A sheet-steel lever swings 82° on the outside of a thin moulded PC-ABS wall, and this part is its pivot. Take the face of the wall's boss as datum. The wall has a 2.5 mm hole and is 2.2 mm thick there, boss included. The lever is 1.2 mm thick with a 3.5 mm hole, and its inner face runs 0.1 mm off the boss. Around the hole it is dished, with a flat 6 mm across and 0.7 mm deep for whatever holds it on. Behind the wall there is 1.5 mm of room once the module's fan is in; the pivot is fitted before that, while the wall's back is open to a tool.

The lever must stay free for years of dry indoor use, and fitting the pivot must not crack the plastic. A hard push on the lever's handle can put 55 N across one pivot. Two go into each module, 600,000 a year.

The lever has to turn freely while the joint stays tight in plastic, so the rivet gets a shoulder. It is 3.3 mm across and 1.35 long, lands on the boss, and leaves the 1.2 sheet 0.15 of end play in all. Riveting force can't pinch the lever.

Cold heading from C10C steel suits 600,000 a year and leaves metal soft enough to set; 5 µm of zinc protects it. The shank is 2.5 mm. At 55 N it presses on the wall with 55 / (2.5 x 2.2) = 10 MPa on average. The lever's offset adds to that at the wall's face, so it is to be tested on samples.

The tail is hollow, bored 1.7, so its 0.4 wall rolls over with little force. It becomes a flange 4.2 mm wide and 0.35 thick, well inside the room behind. The head, 5.3 by 0.7, sits in the lever's dish almost flush and has a small pit in its middle.

The part in FreeCAD (millimetres):

```python
"""Pivot rivet."""

from math import radians, tan
import FreeCAD as App
import Part
from FreeCAD import Vector

DRAFT = 0.6
SLOPE = tan(radians(DRAFT))
HALF_W = 22.1
PAD_Y = 20.2
SHEET = 1.2
PIVOT_Z = 10
THRUST_H = 0.4
DISH_GAP = 0.5
HEAD_PLAY = 0.05
RIVET_HEAD_D, RIVET_HEAD_H, RIVET_PIT_D = 5.3, 0.7, 1.3
SHOULDER_D = 3.3
RIVET_D = 2.5
TAIL_BORE = 1.7
SET_D = 4.2
SET_H = 0.35


def turned(profile):
    """Revolves the profile (r, z) about z."""
    points = [Vector(r, 0, z) for r, z in profile]
    face = Part.Face(Part.makePolygon(points + points[:1]))
    return face.revolve(Vector(0, 0, 0), Vector(0, 0, 1), 360)


def pivot_rivet_profile(is_set=True):
    """z = 0 is the face of the wall's boss. The hollow tail is rolled over, which spares the plastic; before that it is a tube of the same volume."""
    under, inside = DISH_GAP - THRUST_H + SHEET + HEAD_PLAY, PAD_Y + SLOPE * PIVOT_Z - HALF_W - THRUST_H
    top, r, bore = under + RIVET_HEAD_H, RIVET_D / 2, TAIL_BORE / 2
    end = inside - SET_H * (1 if is_set else (SET_D ** 2 - TAIL_BORE ** 2) / (RIVET_D ** 2 - TAIL_BORE ** 2))
    tail = [(SET_D / 2, end), (SET_D / 2, inside), (r, inside)] if is_set else [(r, end)]
    return [(0, inside + 0.2), (bore, inside + 0.2), (bore, end), *tail, (r, 0), (SHOULDER_D / 2, 0), (SHOULDER_D / 2, under), (RIVET_HEAD_D / 2, under), (RIVET_HEAD_D / 2, top - 0.15), (RIVET_HEAD_D / 2 - 0.15, top),
            (RIVET_PIT_D / 2, top), (RIVET_PIT_D / 2 - 0.1, top - 0.8), (0, top - 0.8)]


is_set = True

result = turned(pivot_rivet_profile(is_set))
Part.show(result)
```
